To release a battery, a payload or a front arm on a rental drone, the user pulls a small spring-loaded pin by its outer end. Design the piece that the fingers hold.

- The pin ends in an M3 thread, 5.3 mm long, above a shoulder of 3.3 mm diameter. The piece must seat on that shoulder and stay on through vibration.
- 0.3 mm below the shoulder lies the top of a fixed bush, 11 mm in diameter.
- Pull: 4 mm, against 2 to 5 N, often with cold or gloved fingers.
- It should stick out little, since the aircraft is slid in and out of a case.
- Outdoor use, wet hands.
- 750 a year.

With only 5 N to pull, grip matters more than strength. The fingers need an edge to get behind, close to a fixed bush that is wider than the knob.

So the knob is a small mushroom: a foot of 6 mm diameter for 1.5 mm, then a 45° flank out to a 10 mm rim. The rim's lower edge stands 3.8 mm above the bush, enough for a fingertip or a nail. The whole knob is 5.5 mm high, just longer than the pin's thread, so the thread's end stays inside and nothing sharp meets the hand.

It is turned from 6061 bar and tapped M3 right through in the same chucking. The flat foot pulls up against the pin's shoulder, and thread locker holds it. It is tumbled to take off the edges and left bare, since 6061 stands up to wet hands.

CAD program (build123d, mm):

```python
"""Lock knob."""

from functools import cache
from build123d import *

KNOB = 5.5


def profile(*points, mode=Mode.ADD):
    """In a sketch: a polygon; a third number rounds that corner."""
    with BuildSketch(mode=Mode.PRIVATE) as shape:
        Polygon(*(p[:2] for p in points), align=None)
        for x, y, radius in (p for p in points if len(p) > 2):
            fillet(shape.vertices().sort_by_distance((x, y, 0))[0], radius)
    add(shape.sketch, mode=mode)


def turned(points, mode=Mode.ADD):
    with BuildSketch(Plane.XZ) as section:
        profile(*points)
    revolve(section.sketch, Axis.Z, mode=mode)


LOCK_KNOB = [(1.5, 0), (3, 0), (3, 1.5), (5, 3.5), (5, KNOB), (1.5, KNOB)]


@cache
def make_lock_knob():
    with BuildPart() as knob:
        turned(LOCK_KNOB)
    return knob.part


result = make_lock_knob()
```
